A care robot shows its state by a glowing arch on its chest, and this is the window through which it glows; each of 100 robots a year has one. From the waist's centre (y back, z up), the chest panel ends in an arch of 49.7 mm radius about x = 0, z = 190, and the collar round it leaves an opening of 57 mm radius that begins at z = 212; the outer skin here runs at about y = -100 and bows back by some 3 mm toward the sides. Two small light modules shine forward from x = ±29, y = -50, z = 233, the panel is taken off for service while the collar stays, and no single bright spots should show.

The light has to be spread, so the material comes first: a milky resin, printed, which takes the double curve without a mould for 100 pieces.

The band is 2 mm thick. The lamps stand nearly 50 mm behind it, so most of the spreading happens in the air, and a thicker wall would only cost brightness. How even it looks is to be tested with the real lamps.

It belongs to the collar, because the panel comes off. The collar is printed too, and over the band's 105 mm each piece can be out by 0.2 mm or so: with only 0.05 mm for glue the band might not go in. So toward the collar I leave 0.2 mm on each side, for epoxy to fill, and toward the panel 0.6 mm of air. The epoxy is white, since a lamp could show through a clear one. That makes the band 6.5 mm wide. Its outer face continues the chest's skin, so there is no step to catch a cloth. It ends level at z = 212, where the panel's edge is still a true arc, so the width stays even from end to end.

The lamps sit 51.9 mm from the arch's centre, right behind the open 0.6 mm gap at the panel, and past a plain band they could be seen bare through it. So the band has a rim 1.5 mm thick along its inner edge, which runs back past the panel (7 mm deep there with its pad) and ends in a lip, 8 to 9.5 mm under the skin, that reaches 2 mm behind the panel's edge. A line of sight through the gap can lean inward by only 0.6 mm over those 7 mm, so it meets the lip. The panel still comes off forward. Light from straight behind the rim crosses 9.5 mm of resin, so that strip may look dimmer than the rest; the test with the real lamps has to show this too.

CAD program (build123d, mm):

```python
"""Light guide."""

import functools
import math
from bisect import bisect
from collections import namedtuple
from itertools import accumulate
from build123d import *

SHOULDER_X, SHOULDER_Z = 194, 226  # shoulder roll axis from the waist centre
SHOULDER_TILT = 25  # the pitch axis rises outward
NECK_Y, NECK_Z = -8, 392  # nod axis from the waist centre
X = Vector(1, 0, 0)
Y = Vector(0, 1, 0)
Z = Vector(0, 0, 1)
HERE = Location()
UP = (Align.CENTER, Align.CENTER, Align.MIN)
CUT, KEEP = Mode.SUBTRACT, Mode.INTERSECT
GLUE = 0.2  # bond line between two printed pieces, here on each side: it comes off the radius and off both ends; white epoxy fills it
FAR = 600
Thread = namedtuple("Thread", "pitch head key clear sink")
THREADS = {1.6: Thread(0.35, 3, 1.5, 1.8, 3.5), 2: Thread(0.4, 3.8, 1.5, 2.4, 4.5), 2.5: Thread(0.45, 4.5, 2, 2.9, 5), 3: Thread(0.5, 5.5, 2.5, 3.4, 6), 4: Thread(0.7, 7, 3, 4.5, 7.5),
           5: Thread(0.8, 8.5, 4, 5.5, 9), 6: Thread(1, 10, 5, 6.6, 10.5), 2.9: Thread(1.1, 5.5, 2, 3.4, 6.5)}  # the last is the ST2.9 screw for plastics
Bolts = namedtuple("Bolts", "d length grip places")


def facing(origin, out):
    """A place whose z points along out, and whose y points up (or back, if out is upright)."""
    out = Vector(out)
    return Plane(origin, (Y if abs(out.Z) > 0.9 else Z).cross(out), out).location


def polar(radius, angle):
    return radius * math.cos(math.radians(angle)), radius * math.sin(math.radians(angle))


def bolts(d, length, grip, out, points):
    return Bolts(d, length, grip, [facing(point, out) for point in points])


def bolt_circle(d, length, grip, count, pcd, z, start):
    return Bolts(d, length, grip, [Pos(*polar(pcd / 2, start + k * 360 / count), z) for k in range(count)])


def opposite(place):
    """The place that a piece's mirror image takes on the other side of x = 0."""
    plane = Plane(place)
    o, x, z = plane.origin, plane.x_dir, plane.z_dir
    return Plane((-o.X, o.Y, o.Z), (x.X, -x.Y, -x.Z), (-z.X, z.Y, z.Z)).location


def outline(corners):
    """The face inside a belt round circles (u, v, radius), taken counter-clockwise; a negative radius rounds an inside corner."""
    spans = []
    for (u0, v0, r0), (u1, v1, r1) in zip(corners, corners[1:] + corners[:1]):
        normal = math.degrees(math.atan2(v1 - v0, u1 - u0) - math.acos((r0 - r1) / math.hypot(u1 - u0, v1 - v0)))
        spans.append((Vector(u0, v0) + polar(r0, normal), Vector(u1, v1) + polar(r1, normal), normal))
    edges = []
    for (u, v, r), (_, arrive, before), (leave, end, after) in zip(corners, spans[-1:] + spans[:-1], spans):
        sweep = (after - before) % 360 if r > 0 else -((before - after) % 360)
        if (leave - arrive).length > 1e-4:
            edges.append(Edge.make_three_point_arc(arrive, Vector(u, v) + polar(r, before + sweep / 2), leave))
        edges.append(Edge.make_line(leave, end))
    return Face(Wire(edges))


def oblong(u0, u1, v0, v1, r=0):
    return [(u0 + r, v0 + r, r), (u1 - r, v0 + r, r), (u1 - r, v1 - r, r), (u0 + r, v1 - r, r)]


def paired(half):
    """A symmetric outline from its right half, listed upward; the first and the last corner may lie on the middle."""
    return half + [(-u, v, r) for k, (u, v, r) in reversed(list(enumerate(half))) if u or 0 < k < len(half) - 1]


def prism(axis, start, end, corners, place=HERE):
    """The outline drawn across an axis (in y, z across x; x, z across y; x, y across z), from start to end along it."""
    plane = {"x": Plane.YZ.offset(min(start, end)), "y": Plane.XZ.offset(-max(start, end)), "z": Plane.XY.offset(min(start, end))}[axis]
    face = outline(corners) if len(corners) > 1 else Face(Wire.make_circle(corners[0][2])).moved(Pos(*corners[0][:2]))
    return Solid.extrude(plane * face, plane.z_dir * abs(end - start)).moved(place)


def rounds(places, d, start, end, mode=CUT):
    """Holes, or bosses, along the z of each place."""
    with Locations(*[p * Pos(0, 0, min(start, end)) for p in places]):
        Cylinder(d / 2, abs(end - start), align=UP, mode=mode)


TORSO_WALL = 2
SEAM = 0.6  # gap between neighbouring shells
TORSO = [(-36, -100, 100, -74, 92, 3.2), (-32, -113, 113, -86, 104, 3.3), (-18, -123, 123, -95, 113, 3.4), (20, -129, 129, -100, 117, 3.4), (90, -136, 136, -104, 119, 3.3),
         (130, -134, 134, -104, 119, 3.2), (200, -124, 124, -102, 119, 3), (275, -118, 118, -99, 118, 2.9), (315, -109, 109, -98, 110, 2.6), (345, -100, 100, -97, 100, 2.3), (378, -92, 92, -95, 90, 2.1)]


def section(z, x0, x1, y0, y1, n):
    """A rounded outline at height z, between an ellipse and a rectangle."""
    turns = [k * math.pi / 200 for k in range(401)]
    full = lambda v: math.copysign(abs(v) ** (2 / n), v) if abs(v) > 1e-9 else 0
    fine = [Vector((x0 + x1 + (x1 - x0) * full(-math.sin(t))) / 2, (y0 + y1 + (y1 - y0) * full(math.cos(t))) / 2, z) for t in turns]
    run = [0, *accumulate((b - a).length for a, b in zip(fine, fine[1:]))]
    spots = [(bisect(run, s := run[-1] * k / 24) - 1, s) for k in range(24)]
    points = [fine[i] + (fine[i + 1] - fine[i]) * ((s - run[i]) / (run[i + 1] - run[i])) for i, s in spots]
    return Wire([Edge.make_spline(points, periodic=True, parameters=list(range(25)))])


def even(rows, step):
    """Rows at even steps, on curves that pass through the given ones without overshooting."""
    steps = [math.hypot(b[0] - a[0], max(abs(v - u) for u, v in zip(a[1:5], b[1:5]))) for a, b in zip(rows, rows[1:])]
    rates = [[(v - u) / h for u, v in zip(a, b)] for a, b, h in zip(rows, rows[1:], steps)]
    slopes = [rates[0], *([2 * p * q / (p + q) if p * q > 0 else 0 for p, q in zip(a, b)] for a, b in zip(rates, rates[1:])), rates[-1]]
    out, count = [], max(round(sum(steps) / step), 8)
    for i in range(count):
        s, k = i * sum(steps) / (count - 1), 0
        while k < len(steps) - 1 and s > steps[k]:
            s, k = s - steps[k], k + 1
        t, h = s / steps[k], steps[k]
        out.append([(1 + 2 * t) * (1 - t) ** 2 * a + t * (1 - t) ** 2 * h * p + t * t * (3 - 2 * t) * b + t * t * (t - 1) * h * q for a, b, p, q in zip(rows[k], rows[k + 1], slopes[k], slopes[k + 1])])
    return out


def skin(rows, wall=0.0, shut=(False, False), step=20):
    """The solid through the rows; with a wall, the room inside it, which runs past each end that isn't shut."""
    return lofted(tuple(rows), wall, shut, step)


@functools.cache
def lofted(rows, wall, shut, step):
    rows = even(rows, step)
    if wall:
        near = [(rows[max(k - 1, 0)], rows[min(k + 1, len(rows) - 1)]) for k in range(len(rows))]
        lean = [[math.atan2((b[i] - a[i]) * (-1) ** i, b[0] - a[0]) for i in range(1, 5)] for a, b in near]
        rise = [sum(math.sin(v) for v in four) / 4 * wall for four in lean]
        rows = [[r[0] + up, *(r[i] - (-1) ** i * (wall / math.cos(v) - up * math.tan(v)) for i, v in enumerate(four, 1)), r[5]] if max(map(abs, four)) < 1.2 else
                [r[0] + up, *(r[i] - (-1) ** i * wall * math.cos(v) for i, v in enumerate(four, 1)), r[5]] for r, four, up in zip(rows, lean, rise)]
        for end, way, closed in ((0, -1, shut[0]), (-1, 1, shut[1])):
            rows[end][0] += -rise[end] + way * (-wall if closed else 0.5)
    return Solid.make_loft([section(*r) for r in rows])


Motor = namedtuple("Motor", "od stack length gap_d gap bore rim slots poles torque peak rpm grams")  # peak: within the servo board's current
Bearing = namedtuple("Bearing", "bore od width grams")
Reducer = namedtuple("Reducer", "lobes length bore eccentric grams")  # cycloidal: the discs roll in a ring of one pin more than they have lobes, and turn back by a lobe a turn
Board = namedtuple("Board", "name amps d thickness hole scale poles track window window_d plug phases pitch wire slot")  # pitch, wire, slot: of the motor's leads
MINI_BOARD = Board("Mini servo board", 5, 41, 1.2, 6.5, 23.5, 14, (24.5, 29.5), 13, 7, 4.8, 16, 3.5, 1.6, 2.1)  # 0.75 mm2
FLANGE_SEAT = 2  # how far the output flange enters its bearing
CLAMP = 0.5  # gap under the bearing cap and the output flange, so that their screws press on rings of any width within tolerance
ENCODER_RING = 1.2
SCALE_CHIP, SCALE_GAP = 0.9, 0.4  # height of the chip that reads the output's ring, and the air over it
Wave = namedtuple("Wave", "od bore sheet height free newtons")  # height: as fitted
WAVE_26, WAVE_21 = Wave(25.6, 21.4, 0.3, 1.4, 3.18, 40), Wave(20.6, 17, 0.2, 1, 2.4, 20)
BEARING_6701 = Bearing(12, 18, 4, (2, 1))
BEARING_6801 = Bearing(12, 21, 5, (4, 2))
BEARING_6803 = Bearing(17, 26, 5, (5, 3))


class Actuator:
    def __init__(self, name, od, length, motor, reducer, bearing, nose_bearing, board, tube, room, flange, seal, pilot, plate, mount, output, dowels, spigot, keys, cover):
        self.name, self.od, self.length, self.motor, self.reducer, self.ratio = name, od, length, motor, reducer, reducer.lobes
        self.sealed = board is not MINI_BOARD  # the two smallest sizes have no seal, and are packed with stiff grease
        self.bearing, self.nose_bearing, self.rotor_bearing = bearing, nose_bearing, BEARING_6803 if self.sealed else BEARING_6801
        self.board, self.room, self.flange, self.pilot, self.plate, self.spigot = board, room, flange, pilot, plate, spigot
        (self.lip_bore, self.seal_width), (self.tube, self.tube_bore), self.wave = seal, tube, WAVE_26 if self.sealed else WAVE_21
        self.core = name if self.sealed else "Mini"  # whose motor, gears, shaft and rear end it has
        self.body = od if self.sealed else motor.od + 6  # behind the output bearing
        self.lip, self.cap = (2, 3) if self.sealed else (1.5, 2.3)  # thickness of the bearing cap over the bearing, and beside it
        self.ring = od / 2 + (1.5 if self.sealed else 0.5)  # radius of the ring that a link holds it by
        self.top = plate + (1 if self.sealed else 0.5)
        self.gear_d = motor.od - 2
        # levels along the axis
        self.z_hub = -self.lip - FLANGE_SEAT - CLAMP
        self.z_gears = -self.lip - bearing.width
        self.z_web = self.z_gears - reducer.length / 4  # behind the web that backs the output bearing
        self.z_motor = self.z_gears - reducer.length
        self.z_nose = self.z_motor + 0.8 - nose_bearing.width  # behind the rotor's front bearing
        self.overhang = (motor.length - motor.stack) / 2
        self.z_stack = self.z_motor - 0.5 - self.overhang
        self.z_shield = self.z_motor - 1.5 - motor.length
        self.z_back = self.z_shield - (2 if self.sealed else 3)  # the housing ends here
        self.z_lip = self.z_shield - (1 if self.sealed else 3)  # the wave washer seats here
        self.z_tail = self.z_lip + self.wave.height  # behind the rotor's rear bearing
        self.z_board = self.z_lip - 5.2
        self.z_scale = self.z_board + SCALE_CHIP + SCALE_GAP
        self.z_end = self.z_scale + ENCODER_RING + 0.3  # of the rotor's shaft
        self.z_cover = self.z_board - board.thickness
        self.z_rim = self.z_cover - 1.2  # the rear cover seats here, on the end shield
        self.port = facing((0, -od / 2, self.z_board + 2.1), -Y)
        d, size, grip, count, pcd = mount
        self.mount = bolt_circle(d, size, grip, count, pcd, 0, 90 if count == 10 else 180 / count if count % 4 == 0 else 0)
        if count == 10:
            del self.mount.places[0]  # the hip yoke's hub stands here
        d, size, grip, count, pcd = output
        self.output = bolt_circle(d, size, grip, count, pcd, self.top, 180 / count if count % 4 == 0 else 0)
        d, size, count = dowels
        self.dowels = bolt_circle(d, size, d, count, pcd, self.top, 90)  # they carry the torque from the carrier through the flange into the link
        d, size, count = keys  # pins through the housing's wall, which carry the ring gear's torque
        self.keys = Bolts(d, size, size, [Rot(0, 0, k * 360 / count) * facing((reducer.bore / 2 + 0.7, 0, (self.z_web + self.z_motor) / 2), X) for k in range(count)])
        d, size = cover  # through rear cover and end shield
        self.cover = Bolts(d, size, round(self.z_back + length - d, 1), [facing((*polar((self.body + motor.od) / 4, 45 + 90 * k), self.z_back), -Z) for k in range(4)])
        self.lead_from = max(board.phases, motor.gap_d / 2 + 1.8)  # the motor's leads run straight from the winding to the board,
        self.lead_at = round(self.lead_from + (board.phases - self.lead_from) * 2 / (self.z_shield + 1 - self.z_board), 1)  # and pass the end shield here


MINI = Actuator("Mini", 44, 45, Motor(38, 8, 15.2, 24.5, 0.4, 17, 1.5, 12, 14, 0.1, 0.28, 8000, (55, 20)), Reducer(63, 8, 31, 15, (22, 30, 2)), Bearing(20, 31, 5, (9, 6)), BEARING_6701, MINI_BOARD, (8, 6.5), room=2.2,
                flange=23.5, seal=(28.5, 0), pilot=31, plate=4, mount=(2.5, 8, 1.5, 4, 38), output=(2.5, 14, 1.5, 4, 15), dowels=(2.5, 14, 2), spigot=9, keys=(2, 5, 2), cover=(1.6, 12))


def cover_screws(out, points, d=3):
    return bolts(d, 8, 3, out, points)


CHEST_HALF, CHEST_PLATE = 43, 4
CHEST_FACE = CHEST_HALF + CHEST_PLATE
DECK_TOP = 292
NECK_YAW = facing((0, NECK_Y, DECK_TOP - MINI.plate), Z)
TILT = Rot(0, 90 - SHOULDER_TILT, 0)  # z along the shoulder's pitch axis
SHOULDER = Pos(SHOULDER_X, 0, SHOULDER_Z) * TILT
SLEEVE_RADIUS = 38.5
COLLAR_BOLTS = cover_screws(-Y, [(x, -CHEST_FACE, 252) for x in (-57, 57)])._replace(grip=4)
BACK_BOLTS = cover_screws(Y, [(x, CHEST_FACE, z) for x in (-98, 98) for z in (64, 100)])._replace(grip=4)
REAR_COLLAR_BOLTS = cover_screws(Y, [(x, CHEST_FACE, 303) for x in (-74, 74)])._replace(grip=4)
NECK_WELL = 92
SCOOP = [(-112, -42, 42, -44, 44, 2), (-107, -52, 52, -62, 62, 2.2), (-94, -60, 60, -82, 82, 2.3), (-66, -66, 66, -104, 104, 2.4), (-20, -72, 72, -124, 124, 2.4)]  # along the shoulder's pitch axis
PANEL_ARCH, PANEL_ARCH_Z, PANEL_TOP = 50, 190, 118
RIM, LIP = 1.5, 2  # thickness of the rim along the inner edge, and how far its lip reaches behind the panel's edge
LIP_FRONT, LIP_BACK = 8, 9.5  # depths of the lip under the skin; the panel and its pad take 7


def cylinder(place, d, start, end):
    return Solid.make_cylinder(d / 2, abs(end - start)).moved(place * Pos(0, 0, min(start, end)))


def torso(depth):
    """What lies so deep under the torso's skin."""
    return skin(TORSO, depth, (True, False))


def hollowed(room, *sets):
    """Takes the room out of a cover, but leaves a boss for each screw, with its hole and a well for the head."""
    places = [(p, THREADS[s.d]) for s in sets for p in s.places]
    add(room.cut(*[cylinder(p, t.sink + 3.6, 0, 120) for p, t in places]) if places else room, mode=CUT)
    for screws in sets:
        rounds(screws.places, THREADS[screws.d].clear, -1, screws.grip + 1)
        rounds(screws.places, THREADS[screws.d].sink + 0.4, screws.grip, 120)


def portion(shell, keep, *cuts):
    with BuildPart() as part:
        add(shell)
        add(keep, mode=KEEP)
        for cut in cuts:
            add(cut, mode=CUT)
    return part.part


def grown(corners, by):
    return [(u, v, r + by) for u, v, r in corners]


def waist_opening():
    return prism("z", -60, -14, oblong(-78, 78, -94, 78, 45)).fuse(prism("y", -FAR, -40, oblong(-62, 62, -80, -14, 16)))  # the arch keeps the pad's edge blunt


@functools.cache
def torso_shell():
    def dents(wall):
        scoop = skin(SCOOP, -wall, (True, False)).moved(SHOULDER)
        rim = prism("z", -wall, 100, oblong(-200, 200, -200, 200), Pos(0, NECK_Y, 355) * Rot(8, 0, 0))
        return scoop, scoop.mirror(Plane.YZ), rim, Solid.make_sphere(NECK_WELL + wall).moved(Pos(0, NECK_Y, NECK_Z) * Rot(0, 0, 90))

    room = torso(TORSO_WALL)
    with BuildPart() as shell:
        add(torso(0))
        for dent, behind in zip(dents(0), dents(TORSO_WALL)):
            add(dent, mode=CUT)
            room = room.cut(behind)
        hollowed(room, COLLAR_BOLTS, REAR_COLLAR_BOLTS, BACK_BOLTS)
        rounds([SHOULDER, opposite(SHOULDER)], 2 * SLEEVE_RADIUS + 1, -118, -100)
        rounds([NECK_YAW], 66, 0, 30)
        add(waist_opening(), mode=CUT)
    return shell.part


def panel_outline(gap):
    return prism("y", -FAR, -SEAM / 2 if gap < 0 else SEAM, grown(paired([(200, -100, 1), (200, PANEL_TOP - 1, 1), (112, PANEL_TOP + 40, -40), (0, PANEL_ARCH_Z, PANEL_ARCH)]), gap))


def light_outline(gap):
    return prism("y", -FAR, 0, [(0, PANEL_ARCH_Z, PANEL_ARCH + 7 + gap)]).cut(prism("z", 0, PANEL_ARCH_Z + 22 - gap, oblong(-FAR, FAR, -FAR, FAR)))


def arch(radius):
    """What lies within a radius of the arch's centre."""
    return prism("y", -FAR, 0, [(0, PANEL_ARCH_Z, radius)])


with BuildPart() as guide:
    add(torso_shell())
    add(portion(torso(TORSO_WALL / 2), arch(PANEL_ARCH + SEAM / 2 + RIM), arch(PANEL_ARCH - SEAM / 2 - LIP), torso(LIP_BACK)))  # rim and lip hide the lamps behind the gap
    add(light_outline(-GLUE), mode=KEEP)
    add(panel_outline(SEAM / 2).cut(torso(LIP_FRONT)), mode=CUT)  # room for the panel, in front of the lip

result = guide.part
```
